- Upper half of a peristaltic pump head: rollers squeeze the tube against it. It lifts off by hand for tube changes.
- Datum: rotor axis; x across, y up, z from the middle.
- Three 20 mm rollers, 33 mm long, on a 26 mm radius. One must always seal.
- Tube: two 2.4 mm walls, pinched to 0.8 of their thickness. The loaded lock gives by 0.25 mm. Clamps outside the block hold the tube below y 8.5.
- A 10 mm cam shaft at y 52 pulls the block down. A 5 mm lever in its middle swings over the top through 180° and must stop level at both ends.
- Housing: faces at z ±23, side walls at x ±52.2 up to y 17.
- Rubber cushions at x ±48.5, z ±10.5 to ±22.5, top at y 3, to be squeezed 0.5 mm.
- Upward load: 210 N, estimated.
- Wiped with ethanol; 2,000 a year.

The block sets the pinch gap, so it must be stiff: I mould it in PPS with 40% glass.

The track's radius is 36 + 3.84 - 0.25 = 39.59 mm, which comes to the wanted 3.84 mm once the lock has given. It spans about 130°, so with rollers 120° apart the next one seals before the last lets go. A single slide forms it. With the usual 0.6° of draft from the middle, the gap would change by 22.7 x tan 0.6° = 0.24 mm towards each face.

Solid plastic would sink and warp, so the block is cored from both faces to walls of about 2 to 2.6 mm, with a boss round the 10.1 mm cam bore. The lever's slot is 5.4 mm wide, and its floor at y 49.5 stops the lever at both ends.

Four legs, 3.2 mm thick, end at y 2.5 on the cushions. They taper to find their way between the housing walls, and arch over the tube. Ribs at both ends give the fingers grip.

The part in CadQuery (millimetres):

```python
"""Compression block."""

import cadquery as cq

SIDES = (-1, 1)
DRAFT = 0.6
HEAD_R = 67
HEAD_IN = 23
SEAT_X = 48.5
SEAT_Y = 2.5
SEAT_Z = 10
BLOCK_HALF, BLOCK_DEEP, BLOCK_LOW = 52, HEAD_IN - 0.3, 12
BLOCK_WALL, CAM_BORE, LEG_T, LEG_KNEE, ARCH_Y = 2.6, 10.1, 3.2, 7.5, 8.5
CAM_Y = 52
CAM_D = 10
LOCK_GIVE = 0.25  # play and stretch of the loaded lock
LEVER_D = 5
LEVER_SLOT = 5.4
TUBE_WALL = 2.4
ROLLER_R = 26
ROLLER_D = 20
TRACK_R = ROLLER_R + ROLLER_D / 2 + 0.8 * 2 * TUBE_WALL - LOCK_GIVE


def drafted(sketch, amount):
    """An extrusion that narrows as it leaves its sketch, and whose faces stay planes and cones."""
    return cq.Workplane("XY").placeSketch(sketch).extrude(amount, taper=DRAFT)


def half_space(origin, normal):
    """A block large enough to keep all that lies on the normal's side of a plane."""
    return cq.Workplane(cq.Plane(origin, (1, 0, 0), normal)).rect(200, 200).extrude(100)


def block_outline():
    low, high = BLOCK_LOW - 2, BLOCK_LOW + 6
    return (
        cq.Sketch()
        .polygon([
            (-BLOCK_HALF, BLOCK_LOW), (BLOCK_HALF, BLOCK_LOW), (BLOCK_HALF, 29.5),
            (25, 70), (-25, 70), (-BLOCK_HALF, 29.5), (-BLOCK_HALF, BLOCK_LOW),
        ])
        .circle(HEAD_R - 0.5, mode="i")
        .circle(TRACK_R - 0.3, mode="s")
        .polygon([(-44, low), (44, low), (34, high), (-34, high), (-44, low)], mode="s")
        .vertices(cq.selectors.BoxSelector((-45, 0, -1), (45, 20, 1)))
        .fillet(5)  # lead-outs of the track
        .reset()
    )


def lever_slot():
    return (
        cq.Workplane("ZY", origin=(0, CAM_Y - LEVER_D / 2, 0))
        .polyline([(-LEVER_SLOT / 2, 0), (LEVER_SLOT / 2, 0), (LEVER_SLOT / 2 + 0.7, 60), (-LEVER_SLOT / 2 - 0.7, 60)])
        .close()
        .extrude(45, both=True)
    )


def tube_arch():
    """The way through the block's legs, which keeps the tube down in its clamps."""
    return (
        cq.Workplane("ZY")
        .polyline([(SEAT_Z - 0.5, 0), (SEAT_Z - 2.5, ARCH_Y), (2.5 - SEAT_Z, ARCH_Y), (0.5 - SEAT_Z, 0)])
        .close()
        .extrude(BLOCK_HALF + 2, both=True)
        .edges("|X and >Y")
        .fillet(5)
    )


def leg_part(*inside):
    """The leg's outer side, closed by one straight inner side."""
    outside = [(SEAT_X + LEG_T / 2, SEAT_Y), (BLOCK_HALF, LEG_KNEE), (BLOCK_HALF, BLOCK_LOW + 1)]
    return cq.Workplane("XY").polyline([*outside, *inside]).close().extrude(BLOCK_DEEP, taper=DRAFT)


# the leg finds the housing's side wall and stands on a cushion
foot_x = SEAT_X - LEG_T / 2
knee_x = BLOCK_HALF - LEG_T
leg_top = BLOCK_LOW + 1
lean = (knee_x - foot_x) / (LEG_KNEE - SEAT_Y)
upright = leg_part((knee_x, leg_top), (knee_x, SEAT_Y))
leaning = leg_part((foot_x + lean * (leg_top - SEAT_Y), leg_top), (foot_x, SEAT_Y))
legs = (
    upright.union(leaning)
    .intersect(half_space((0, LEG_KNEE - 1, BLOCK_DEEP), (0, 0.4, -1)))
    .mirror("YZ", union=True)
    .cut(tube_arch())
)

# grip ribs
ribs = (
    cq.Workplane("XY")
    .pushPoints([(s * (BLOCK_HALF - 0.2), 18.6 + 2 * k) for s in SIDES for k in range(6)])
    .circle(0.9)
    .extrude(BLOCK_DEEP, taper=DRAFT)
)
block = drafted(block_outline(), BLOCK_DEEP).union(legs).union(ribs)

# cored out from both faces
cores = (
    block_outline()
    .wires()
    .offset(-BLOCK_WALL, mode="i")
    .reset()
    .rect(BLOCK_WALL - 0.6, 140, mode="s")
    .push([(0, CAM_Y)])
    .circle(CAM_D / 2 + BLOCK_WALL - 0.2, mode="s")
    .reset()
    .clean()
)
step = LEVER_SLOT / 2 + BLOCK_WALL
middle = (0, 0, BLOCK_DEEP / 2)
shallow = drafted(cores, BLOCK_DEEP - step).mirror("XY", middle)
deep = (
    drafted(cores, BLOCK_DEEP - BLOCK_WALL / 2)
    .mirror("XY", middle)
    .intersect(half_space((0, CAM_Y - step, 0), (0, -1, 0.02)))
)
block = block.cut(shallow).cut(deep).mirror("XY", union=True)

# one slide forms the track, without draft or seam
block = block.cut(cq.Workplane("XY").circle(TRACK_R).extrude(HEAD_IN, both=True))
block = block.cut(lever_slot())
block = block.cut(cq.Workplane("XY").center(0, CAM_Y).circle(CAM_BORE / 2).extrude(HEAD_IN, both=True))

result = block
```
